Thin sensor leads rise from a motor's encoder space into the electronics housing above it. Dust must not enter through the gap between the two housings. Datum: centre of the window in the upper housing's flat underside, forward positive, in mm.

- Window: 7 long, 12 wide, corners of 1.5 radius; it must stay open.
- Lower side: two pieces that meet at +6.5, their tops 0.9 to 1.15 below the upper housing.
- The rear piece has a notch 12 wide from +6.5 to -3, and its top is flat back to -6.4. The front piece has a slot 6 wide, centred 2.5 off the middle, from +6.5 to +10.5, where the motor body begins.
- The motor body touches the upper housing and must go on doing so.
- The seal is fitted to the upper housing first, and that is lowered over the leads.
- Housing temperature about 90 °C; 10,000 a year.

The gap varies and nothing may lift the upper housing off the motor body, so the seal must be soft: closed-cell silicone foam, which stands 90 °C. Self-adhesive sheet, cut on a steel-rule die, stays up while the housing is lowered.

At 1.5 mm thick it is squeezed by 23 to 40% over the gap of 1.15 to 0.9 mm, so it touches the tops of both pieces.

The outline is 18.1 × 20 mm, with the window's own 7 × 12 mm cut out. It isn't centred on the window. It runs forward to +11.5, onto a step in the motor body, to cover the slot in the front piece and the joint between the two pieces. To the rear it ends at -6.6, 0.2 mm past the flat top. The sides are 4 mm wide and rest on the tops beside the notch.

An outline that stopped at +10.4 would leave only 0.1 mm to the motor body, while die cutting and sticking on can each shift the front edge by about 0.4 mm: too far forward, the foam is caught on the motor body and holds the upper housing off it; too far back, the slot is left open. The motor body's designer is therefore asked for a step in its top at the rear edge, 1 mm deep, 2 mm long and 22 mm wide, its inner corners of 1.5 mm radius at most. It runs from +10.5 to +12.5, and the foam's edge, at +10.7 to +12.3 with both shifts, always ends on it, squeezed by a third. Beside and in front of the step the motor body still touches the upper housing. This outline needs the step: on a body without it, the foam would hold the upper housing off.

CAD program (build123d, mm):

```python
"""Lead gasket. Self-adhesive foam under the upper housing: it keeps dust from the encoder where the sensor leads come up.

The origin is the centre of the outline, 2.45 forward of the window's centre, on the gasket's lower face; x points forward, z up.
FEEDBACK_X and GASKET_X are the places of window and gasket along the motor, from its mounting face.
"""

from build123d import *

WINDOW_R = 1.5
FEEDBACK_X = -50.5
FEEDBACK_WINDOW = (7, 12)
GASKET_X, GASKET_SIZE, GASKET_T = -48.05, (18.1, 20), 1.5  # round that window and onto the motor body's step, squeezed by a third

with BuildPart() as gasket:
    with BuildSketch():
        RectangleRounded(*GASKET_SIZE, 1)
        with Locations((FEEDBACK_X - GASKET_X, 0)):
            RectangleRounded(*FEEDBACK_WINDOW, WINDOW_R, mode=Mode.SUBTRACT)
    extrude(amount=GASKET_T)

result = gasket.part
```
